Each of a machine's two batteries, 350 mm wide and 166 deep, needs a cover that shields its terminals and keeps it in its tray. Take the middle of the battery's top rear edge as datum. The terminals stand 140 mm to each side and 28 forward, in rubber boots 34 mm across and 26 high. The tray offers a shelf 29.5 mm up, with M6 nuts 55 mm to each side and 148 forward. Two rubber buffers, 25 x 30 mm with M6 studs, are to press on the battery with about 40 N each, 95 mm to each side and 28 forward. On a jolt the battery may push to the rear with 110 N. The cover comes off by hand on a building site; 200 a year.

One sheet can do both jobs: a bar across the rear covers the terminals, and a tongue runs forward to the shelf. I cut it by laser from 3 mm mild steel, fold it once and tap two M6 holes for the buffers.

The bar is 400 x 60 mm, so it reaches past both boots, and its underside clears them by 3.5 mm. The rear lip hangs 52 mm below that underside, which is 22.5 mm below the battery's top. The buffers' push lifts it by about 9 mm; 13.5 mm remain, so the battery cannot slide back.

The tongue is 150 mm wide with an 80 x 70 mm window, which leaves 70 mm of metal. Buffers and jolt bend it with about 11.7 N m there; over 105 mm³ that is 111 MPa, about half of yield. Two 6.6 mm holes take screws that can be turned by hand.

The shelf's height alone would squeeze the buffers by only 0.5 mm, and each would press with less than 5 N. For 80 N bend the tongue up by about 1 mm, and the tray's tall 3 mm wall, which carries the shelf, leans forward and lets the buffers rise by about 6 mm more; the rubber itself gives by nearly 1 mm. So the buffers have M6 studs 18 mm long with a lock nut above the sheet. They are screwed down by about 7 mm, until each presses with 40 N, which leaves 8 mm of stud for the nut.

CAD program (CadQuery, mm):

```python
"""Battery guard. Covers the terminals and holds the battery down; z = 0 is its underside. The brief's datum lies at y = -206, z = -29.5."""

import cadquery as cq

CLEAR = {3: 3.4, 4: 4.5, 5: 5.5, 6: 6.6, 8: 9, 10: 11, 12: 13}
BEND = 1.25
COLUMN_D = 60
BATTERY = (350, 166, 175)
TRAY_T = 3
TRAY_WALL_X = 75
BEARER_T = 3
TRAY_FRONT = -COLUMN_D / 2 - BEARER_T
BATTERY_Y = TRAY_FRONT - 7 - BATTERY[1] / 2
GUARD_X = 200
GUARD_W = 60
GUARD_LIP = 55  # the buffers' push lifts it by about 9
GUARD_SCREW = (55, -58)
PAD_X = 95
TERMINAL_Y = -178

SIDES = (-1, 1)

rear, front = BATTERY_Y - BATTERY[1] / 2 - TRAY_T, GUARD_SCREW[1] + 14
inner = BEND * TRAY_T
outer = inner + TRAY_T

guard = (
    cq.Workplane("YZ")
    .moveTo(front, TRAY_T)
    .lineTo(rear + outer, TRAY_T)
    .tangentArcPoint((-outer, -outer))
    .lineTo(rear, TRAY_T - GUARD_LIP)
    .lineTo(rear + TRAY_T, TRAY_T - GUARD_LIP)
    .lineTo(rear + TRAY_T, -inner)
    .tangentArcPoint((inner, inner))
    .lineTo(front, 0)
    .close()
    .extrude(GUARD_X, both=True)
)

relief = (
    cq.Workplane("XY")
    .moveTo(TRAY_WALL_X, front)
    .lineTo(TRAY_WALL_X, rear + GUARD_W + 15)
    .tangentArcPoint((15, -15))
    .lineTo(GUARD_X, rear + GUARD_W)
    .lineTo(GUARD_X, front)
    .close()
    .extrude(TRAY_T)
)
window = (
    cq.Workplane("XY", origin=(0, (front + rear + GUARD_W) / 2 - 8, 0))
    .rect(80, 70)
    .extrude(TRAY_T)
    .edges("|Z")
    .fillet(15)
)
guard = guard.cut(relief).cut(relief.mirror("YZ")).cut(window)

guard = (
    guard.faces(">Z")
    .workplane(origin=(0, 0, TRAY_T))
    .pushPoints([(s * GUARD_SCREW[0], GUARD_SCREW[1]) for s in SIDES])
    .hole(CLEAR[6])
)
guard = (
    guard.faces(">Z")
    .workplane(origin=(0, 0, TRAY_T))
    .pushPoints([(s * PAD_X, TERMINAL_Y) for s in SIDES])
    .hole(6)  # M6, in which the buffers are screwed down and locked
)

result = guard
```
